Design the moving contact of a desk vacuum's on-off switch; it must also serve as one cell's plus contact. Axes: x from the body's centreline, y up from the deck, z toward the cells from the contact plates' back face.

- Cell pole at x = 19.2, y = 8.15, pressing with 6 N.
- Top-entry slit in ABS centred at x = 19.2: 0.3 mm thick, 8.5 mm wide at y = 3.4, 13.2 mm high; inboard rail 4.2 mm high.
- Fixed contact at x = −10.6, y = 8.15, crown at z = −0.4. Its plate ends at x = −8.9 and must be passed without touching.
- A cam, up to y = 10.5, bears at x = −5, z = 3.75 and pushes toward −z. At off it must hold the contact open by at least 1.4 mm, before play and flex. Between off and on it lifts about 1.3 mm more, then lets go.
- Closed force 0.9 N; 1.1 A, 4 A at starting.
- 30,000 a year.

The piece must conduct and spring, so it is phosphor bronze in spring-hard temper, stamped and bent from 0.3 mm strip and nickel plated. Its foot has the slit's barbs and a 0.6 mm dimple for the cell.

The blade is 8 mm high, from y = 4.6 to 12.6, so it clears the rail. A 60° vee brings its nose forward to the cam. The far flank passes the fixed plate's end and drops the tip behind it, leaving 1.6 mm open at off, the state drawn here.

From root to contact is 23.2 mm. The stiffness is 3 × 110,000 × 0.018 / 23.2³ = 0.48 N/mm, so 0.9 N takes about 1.9 mm of preset beyond the closed position. The 1.6 mm gap adds to that: the free blade must be formed with its tip about 3.5 mm further toward +z than drawn here. Made as drawn, it would never close.

The cam's crest is the worst case. Some 4 N at the nose, 17.6 mm from the root, over a modulus of 0.12 mm³ gives about 600 MPa. That rules out soft strip, and switching life has to be tested.

The part in FreeCAD (millimetres):

```python
"""Switch leaf. The second cell's plus contact, whose tail is a blade with a vee; the vee's nose (+Z) rides on the cam."""

import FreeCAD as App
import Part
from FreeCAD import Vector
from math import copysign, radians, sin, tan

CELL_D = 14.3
CELL_Y = 19.2
CELL_Z = 1 + CELL_D / 2
STRIP = 0.3
PLATE_W, PLATE_H, BARB, BARB_Z = 8.2, 12.6, 0.3, 3.4
DIMPLE_D = 2.4
DIMPLE_H = 0.6
INNER = CELL_Y - PLATE_W / 2
SOLDER_HOLE = 1.5
BLADE_Z = 4.6
LEAF_ROOT = 12.6
LEAF_SLANT = 2
LEAF_END = 12.2
VEE, VEE_Y, VEE_ANGLE, LEAF_BEND_R = 4.2, 5, 60, 0.6
PIP_H = 0.4
CONTACT_GAP = 1.6
TIP_DROP = STRIP + PIP_H + CONTACT_GAP
VEE_SLOPE, ROOT_SLOPE = tan(radians(VEE_ANGLE)), tan(radians(LEAF_SLANT))
VEE_FOOT = (VEE - VEE_Y * VEE_SLOPE - LEAF_ROOT * ROOT_SLOPE) / (VEE_SLOPE - ROOT_SLOPE)
LEAF_LINE = [(INNER, 0), (LEAF_ROOT, 0), (VEE_FOOT, (LEAF_ROOT - VEE_FOOT) * ROOT_SLOPE), (-VEE_Y, VEE),  # the blade's middle, at off
             (-VEE_Y - (VEE + TIP_DROP) / VEE_SLOPE, -TIP_DROP), (-LEAF_END, -TIP_DROP)]


def profile(points):
    """A closed outline; a third number rounds that corner."""
    corners = [Vector(p[0], p[1], 0) for p in points]
    runs = []
    for i, p in enumerate(points):
        at = corners[i]
        if len(p) == 3:
            back = (corners[i - 1] - at).normalize()
            ahead = (corners[(i + 1) % len(corners)] - at).normalize()
            half = back.getAngle(ahead) / 2
            reach = p[2] / tan(half)
            middle = at + (back + ahead).normalize() * (p[2] / sin(half) - p[2])
            runs.append([at + back * reach, middle, at + ahead * reach])
        else:
            runs.append([at])
    edges = []
    for run, following in zip(runs, runs[1:] + runs[:1]):
        if len(run) == 3:
            edges.append(Part.Arc(*run).toShape())
        edges.append(Part.LineSegment(run[-1], following[0]).toShape())
    return Part.Face(Part.Wire(edges))


def plate_flat(side, low, high, end, corner=0.5):
    """A contact's outline, along the plate and up from the deck: a foot at side * CELL_Y whose barbs bite in the slit, and a tail toward the middle."""
    half = PLATE_W / 2
    edge = [(half, BARB_Z + 0.2), (half + BARB, BARB_Z), (half, BARB_Z - 1.4), (half, 0.5), (half - 0.5, 0)]
    foot = [(CELL_Y - y, z) for y, z in edge] + [(CELL_Y + y, z) for y, z in edge[::-1]] + [(CELL_Y + half, PLATE_H)]
    shoulder = [(INNER, PLATE_H), (INNER, high, 0.3)] if high < PLATE_H else []
    return [(side * p[0], *p[1:]) for p in [(INNER, low, 0.3), *foot, *shoulder, (end, high, corner), (end, low, corner)]][::side]


def dimple(at):
    """The embossed boss that a cell's plus pole bears on, and the hollow behind it."""
    boss = Part.makeCone(DIMPLE_D / 2 + DIMPLE_H, DIMPLE_D / 2, DIMPLE_H, Vector(*at, STRIP))
    return boss, boss.translated(Vector(0, 0, -STRIP))


def contact(flat, forms, tag_hole=None):
    """A stamped plate; +Z faces the cell."""
    plate = profile(flat).extrude(Vector(0, 0, STRIP))
    for raised, hollow in forms:
        plate = plate.fuse(raised).cut(hollow)
    if tag_hole:
        plate = plate.cut(Part.makeCylinder(SOLDER_HOLE / 2, STRIP, Vector(*tag_hole, 0)))
    return plate.removeSplitter()


def strip_outline(line, radius):
    """The outline of a bent strip, from its middle line and the bend radius there."""
    points = [Vector(x, z, 0) for x, z in line]
    ways = [(b - a).normalize() for a, b in zip(points, points[1:])]
    left, right = [], []
    for p, d, e in zip(points, ways[:1] + ways, ways + ways[-1:]):
        shift = Vector(-d.y - e.y, d.x + e.x, 0) * (STRIP / 2 / (1 + d.dot(e)))
        a, b = p + shift, p - shift
        if d is e:  # a free end
            left.append((a.x, a.y))
            right.append((b.x, b.y))
        else:
            inset = copysign(STRIP / 2, d.cross(e).z)
            left.append((a.x, a.y, radius - inset))
            right.append((b.x, b.y, radius + inset))
    return left + right[::-1]


plate = contact(plate_flat(1, BLADE_Z, PLATE_H, LEAF_ROOT + 1, 0.2), [dimple((CELL_Y, CELL_Z))])

section = profile(strip_outline([(x, z + STRIP / 2) for x, z in LEAF_LINE], LEAF_BEND_R + STRIP / 2))
upright = App.Placement(Vector(0, BLADE_Z, 0), App.Rotation(Vector(1, 0, 0), 90))
blade = section.transformed(upright.toMatrix()).extrude(Vector(0, PLATE_H - BLADE_Z, 0))

result = plate.fuse(blade).removeSplitter()
Part.show(result)
```
